- A finger pull for taking a 45 N steel cover out of an electrical box.
- It hangs in a steel loop fixed to the cover. The loop is 12 mm wide and leaves 3.5 mm clear in front of the cover's face; the ring enters it from both sides.
- Datum: the turning axis, level, 1.75 mm in front of the face.
- It must swing out for the finger and lie flat against the face when let go. The shut door leaves about 30 mm in front.
- The face is flat to 31 mm below the axis; there the cover slopes forward, at 50° to the face. The loop lets the ring sink about 1.5 mm.
- It goes on after the cover is coated, and must not come off in use.
- 10,000 a year. Indoors of a rainproof box, so damp but not rained on.

The loop is closed, so the ring has to be open when it goes on. I bend 3 mm S355 wire on a wire former with two straight legs, zinc plate it, and turn the ends in under the loop on the cover.

Wire of 3 mm leaves 0.5 mm of play in the 3.5 mm gap. The inturned ends are each about 6.2 mm long and nearly meet, with 0.6 mm between them, so the ring cannot slip out sideways. The legs are 17 mm apart inside and clear the 12 mm loop by 2.5 mm on each side.

Below, the wire widens into an eye 23 mm across inside, enough for a finger. The ring reaches 32 mm below its axis. Centred in the loop it clears the cover's slope by 0.5 mm; let go, it can sink until its foot rests on the slope, a little over 1 mm off the face. The door, 30 mm away, still shuts, but the ring does not lie flat as it must. The straight part of each leg, RING_NECK, must be cut from 4.5 to 3 mm: then the ring, sunk and flat against the face, clears the slope by over 0.3 mm.

Each end carries half of 45 N about 7 mm from its leg: 22.5 x 7 / 2.65 mm³ is about 60 MPa. The eye's sides stand 3 mm further out and bend most: 22.5 x 10 / 2.65 mm³ is about 85 MPa, a quarter of the wire's 355 MPa yield strength.

The model, in CadQuery:

```python
"""Pull ring. Its legs are bent in under the loop on the cover after fitting.

The origin is the middle of the turning axis: X runs along it, Y up and Z out from the cover's face.
"""

from math import cos, radians, sin
import cadquery as cq

RING_D, RING_R, RING_BEND, RING_NECK, RING_FLARE, RING_GAP = 3, 13, 3.5, 4.5, 35, 0.6
RING_HALF = (RING_R + RING_BEND) * cos(radians(RING_FLARE)) - RING_BEND
RING_STUB = RING_HALF - RING_BEND - RING_GAP / 2
RING_LEG = RING_NECK + radians(90) * RING_BEND + RING_STUB
RING_DROP = RING_BEND + RING_NECK + (RING_R + RING_BEND) * sin(radians(RING_FLARE)) + RING_R
closed = True

center_y = RING_R - RING_DROP
half_arc = radians((90 + RING_FLARE) / 2)

wire = (
    cq.Workplane("XY")
    .moveTo(0, -RING_DROP)
    .threePointArc(
        (RING_R * sin(half_arc), center_y - RING_R * cos(half_arc)),
        (RING_R * cos(radians(RING_FLARE)), center_y + RING_R * sin(radians(RING_FLARE))),
    )
    .tangentArcPoint((RING_HALF, -RING_BEND - RING_NECK), relative=False)
    .line(0, RING_NECK if closed else RING_LEG)
)
if closed:
    wire = wire.tangentArcPoint((-RING_BEND, RING_BEND), relative=True).line(-RING_STUB, 0)

ring = (
    cq.Workplane("YZ", origin=(0, -RING_DROP, 0))
    .circle(RING_D / 2)
    .sweep(wire.wire())
)
result = ring.mirror("YZ", union=True)
```
